The rear ball bearing of a servo motor, 30 by 62 by 16 mm, has to slide endways as the shaft grows with heat, yet its outer ring must not creep round. This piece forms its seat inside an aluminium housing that reaches 100 C. Taking the bearing's front face as zero, a wave spring and its shim fill the seat from 16 to 19.3 mm, push forward with 120 N, and rest on the housing's shoulder there. The housing's front opening is 1 mm ahead of zero, and it has metal for a bore of up to 72 mm. The ring needs a G6 fit after assembly. One per motor, 1,500 a year.

A sliding ring wears an aluminium bore, and aluminium also opens as it warms. A C45 liner gives a hard seat that stays closer to the bearing. It still opens a little, because the shrink that closes its bore eases with heat: at 100 C it has gained about 0.03 mm on the ring, where bare aluminium would gain 0.05 mm.

It is 70.1 mm outside for a 70 mm bore in the housing. Aluminium gains about 0.0007 mm per kelvin there, so nearly half of the 0.1 mm interference is left at 100 C. The shrink closes the bore by 0.05 to 0.065 mm. Turned to 62.08 mm, it would end at 62.015 to 62.03 mm. But that spread alone fills G6, which runs from 62.010 to 62.029 mm, and a turning tolerance of ±0.01 mm would carry the bore up to 0.01 mm outside it. So the liner is turned to 61.8 mm, which the shrink closes to about 61.74 mm, and is then bored to G6 in the housing. That cut takes about 0.14 mm off each side, and leaves the ring loose enough to float.

A loose ring can creep, so a groove 2.7 mm wide, with its floor at 65.4 mm, takes a 2 mm O-ring at the bearing's middle. The cord is squeezed to 1.7 mm and grips the ring, but still lets it shift endways. Under the groove 2.35 mm of wall remains.

The length of 20 mm covers bearing, spring and shim. Turning from tube wastes little steel.

The part in CadQuery (millimetres):

```python
"""Rear bearing liner.

z = 0 is the liner's front end, 0.7 mm ahead of the bearing's front face. REAR_BEARING_Z, WAVE_Z, WAVE_SEAT_Z,
REAR_LINER_Z and CREEP_RING_Z count from the housing's joint face, 6 mm ahead of the bearing's front face.
"""

import cadquery as cq

LEAD_IN = 0.5
BEARING_LINER_T, BEARING_LINER_SHRINK = 4, 0.1  # tight in the aluminium up to 130 C
REAR_LINER_STOCK = 0.2  # on the bore's diameter, which is finished to G6 in the housing after the shrink
CREEP_GROOVE = (1.7, 2.7)
REAR_BEARING = (30, 62, 16)  # 6206
REAR_BEARING_Z = 6
WAVE = (52.3, 61.6, 0.7, 2.8)  # bore, outside, strip, working height; 5.5 high when free
WAVE_SHIM = (50, 62, 0.5)  # DIN 988, keeps the spring off the aluminium
WAVE_Z = REAR_BEARING_Z + REAR_BEARING[2]
WAVE_SEAT_Z = WAVE_Z + WAVE[3] + WAVE_SHIM[2]
REAR_LINER_D, REAR_LINER_L = REAR_BEARING[1] + 2 * BEARING_LINER_T, 20

REAR_LINER = (REAR_BEARING[1] - REAR_LINER_STOCK, REAR_LINER_D + BEARING_LINER_SHRINK, REAR_LINER_L)
REAR_LINER_Z = WAVE_SEAT_Z - REAR_LINER_L
CREEP_RING_Z = REAR_BEARING_Z + REAR_BEARING[2] / 2
CREEP_RING_GROOVE = (REAR_BEARING[1] + 2 * CREEP_GROOVE[0], *[CREEP_RING_Z - REAR_LINER_Z + side * CREEP_GROOVE[1] / 2 for side in (-1, 1)])

bore, d, length = REAR_LINER
liner = cq.Workplane("XY").circle(d / 2).circle(bore / 2).extrude(length).edges("%CIRCLE").chamfer(LEAD_IN)

groove_d, z0, z1 = CREEP_RING_GROOVE
groove = cq.Workplane("XY").workplane(offset=z0).circle(groove_d / 2).extrude(z1 - z0)

result = liner.cut(groove)
```
